- One end of the bumper frame under a 57 kg indoor robot. If the robot is pushed over its castors, it comes to rest on this piece.
- Datum: the centre of that end's curve at floor level, y toward the middle of the frame.
- It runs round the end in a half circle about the datum. At y = 17 on both sides it meets the other end of the frame.
- Webs, 4 thick, are joined inside it, with their edges at radius 274. One spans x = ±72 at the crown; one on each side begins at y = -122 at the robot's front end, and at y = -88 at its rear end. The same piece serves both. The crown's web lies 27 to 31 above the floor, and the side webs 18 to 22.
- Load: up to 560 N from the floor, at any point.
- Underside at least 14 above the floor, for ramps; the chassis is at 37.
- Gets knocked and scraped. 240 needed a year.

A long, even curve that must take knocks suits rolled flat bar: S235, 8 × 16, standing on edge. Rolling goes the easy way, across the 8, while the 16 stands upright against the load from the floor.

The worst place is at the rear end, halfway between the crown's web and a side web, where about 272 of bar is free. Taken as simply supported, 560 N × 272 / 4 = 38 N m. The section has 8 × 16² / 6 = 341 mm³, so the stress is about 112 MPa, well under yield.

The inside radius is 274 to meet the webs, which makes the outside 282. Straight legs of 17 carry the half circle to the joint, where the ends butt square and are welded. Set with its underside at 15, the bar ends at 31, clear of the chassis. It is painted with the welded frame.

The model, in CadQuery:

```python
"""Bumper bow. Its underside is at z = 0, which lies 15 above the floor."""

import cadquery as cq

BOW = (8, 16)
BOW_R = 282
BOW_LEG = 17

inner_r = BOW_R - BOW[0]

bow = (
    cq.Workplane("XY")
    .moveTo(-BOW_R, BOW_LEG)
    .lineTo(-BOW_R, 0)
    .threePointArc((0, -BOW_R), (BOW_R, 0))
    .lineTo(BOW_R, BOW_LEG)
    .lineTo(inner_r, BOW_LEG)
    .lineTo(inner_r, 0)
    .threePointArc((0, -inner_r), (-inner_r, 0))
    .lineTo(-inner_r, BOW_LEG)
    .close()
    .extrude(BOW[1])
)

result = bow
```
